This bracket holds a 12 mm gearmotor beside a bevel gear in a tape feeder, and keeps it aimed at the gear's axis. Taking the motor's axis and front face as datum, the motor has a 5 mm pilot 1 mm high and two M1.6 threads 9 mm apart; its pinion begins 2.4 mm ahead of the face. The frame offers a milled seat parallel to the axis and 0.5 mm below it, M2.5 threads 12.5 mm to one side, 10.5 and 19.5 mm behind the face, and a milled fence 15.5 mm to that side. Around the motor's front the frame's opening reaches 9.6 mm on that side, as far as 6 mm behind the face, and 7.3 mm on the other. Beside and ahead of the motor's case it goes 4.9 mm below the axis, and under the case 6.3 mm. Tooth forces reach 25 N about 12 mm ahead of the face. We need 40,000 a year, for dry indoor use.

The face must stand square to a foot that lies beside the motor. A bent sheet would need its angle corrected; a pressed and sintered steel angle repeats it, and 40,000 a year carries the tool. The L shape is pressed across the motor's axis, so the pilot and the two 1.7 mm motor holes, which run the other way, are machined afterwards.

The face plate is 2 mm thick, which leaves 0.4 mm to the pinion. It is 9 mm wide, of which 7.3 mm is left at the motor hole beside the leg. There the tooth force's 25 x 12 = 300 N mm gives 62 MPa. A 2.5 mm leg joins it to the foot and passes the motor's case with 0.5 mm of air.

The foot is 3 mm thick. Its long outer edge lies 15.5 mm from the axis, against the fence, so the fence sets the direction and the two 2.7 mm holes only clamp.

CAD program (OpenSCAD, mm):

```openscad
// Motor bracket. A solid angle. The motor's face bears on z = 0, with its shaft along +z; the frame's seat lies below the axis, toward -x. The foot lies beside the motor, with its outer edge against the frame's fence.

$fn = 96;
eps = 0.01;

// ISO 273 clearance holes
CLEAR_M1_6 = 1.7;
CLEAR_M2_5 = 2.7;
SIDES = [-1, 1];  // either side of the motor's axis
MOTOR_PILOT = 5;
MOTOR_HOLES = 9;
BRACKET_T = 2;
BRACKET_W = 9;
BRACKET_TIP = 6.3;
BRACKET_LEG = [6.5, 9, 5];  // its leg's inner and outer face beside the motor, and its length
BRACKET_FOOT_T = 3;
BRACKET_SOLE = 0.5;  // the foot's sole lies so far under the motor's axis
// a bracket's screws beside its motor and behind its face
FOOT_ASIDE = 12.5;
FOOT_HOLES = [10.5, 19.5];
FOOT_MARGIN = 3;
FENCE = FOOT_ASIDE + FOOT_MARGIN;

inner = BRACKET_LEG[0];
outer = BRACKET_LEG[1];
leg = BRACKET_LEG[2];
end = -FOOT_HOLES[1] - FOOT_MARGIN;

function xy(c) = [c[0], c[1]];
function unit(v) = v / norm(v);

// Points of an arc of radius r in the corner p, between the directions a and b.
function turn(p, a, b, r) =
    let (
        half = acos(a * b) / 2,
        inward = unit(a + b),
        centre = p + inward * r / sin(half),
        middle = atan2(-inward[1], -inward[0]),
        sweep = -sign(cross(a, b)) * (90 - half),
        steps = ceil($fn / 4)
    )
    [for (i = [0:steps])
        let (t = middle + sweep * (2 * i / steps - 1))
        centre + r * [cos(t), sin(t)]];

// A face through corners [x, y] or [x, y, radius].
module outline(corners) {
    n = len(corners);
    polygon([for (k = [0:n - 1])
        let (
            p = xy(corners[k]),
            a = unit(xy(corners[(k + n - 1) % n]) - p),
            b = unit(xy(corners[(k + 1) % n]) - p)
        )
        each len(corners[k]) == 2 ? [p] : turn(p, a, b, corners[k][2])]);
}

// Extrudes a profile in YZ across the feeder, from the level x.
module across(x, width) {
    translate([x, 0, 0])
        rotate([90, 0, 90])
            linear_extrude(width)
                children();
}

// The face plate with its leg
module angle() {
    across(-BRACKET_W / 2, BRACKET_W)
        outline([
            [BRACKET_TIP, 0, 0.3],
            [BRACKET_TIP, BRACKET_T, 0.3],
            [-outer, BRACKET_T, 1],
            [-outer, -leg, 0.5],
            [-inner, -leg],
            [-inner, 0, 0.4]
        ]);
}

// The foot, which runs forward into the leg
module foot() {
    across(-BRACKET_SOLE, BRACKET_FOOT_T)
        outline([
            [-outer, 0],
            [-FENCE, -leg - BRACKET_T, 2],
            [-FENCE, end, 2],
            [-inner, end, 2],
            [-inner, 0]
        ]);
}

module motor_holes() {
    translate([0, 0, -eps]) {
        cylinder(d = MOTOR_PILOT, h = BRACKET_T + 2 * eps);
        for (s = SIDES)
            translate([0, s * MOTOR_HOLES / 2, 0])
                cylinder(d = CLEAR_M1_6, h = BRACKET_T + 2 * eps);
    }
}

module foot_holes() {
    across(-BRACKET_W, 2 * BRACKET_W)
        for (back = FOOT_HOLES)
            translate([-FOOT_ASIDE, -back])
                circle(d = CLEAR_M2_5);
}

difference() {
    union() {
        angle();
        foot();
    }
    motor_holes();
    foot_holes();
}
```
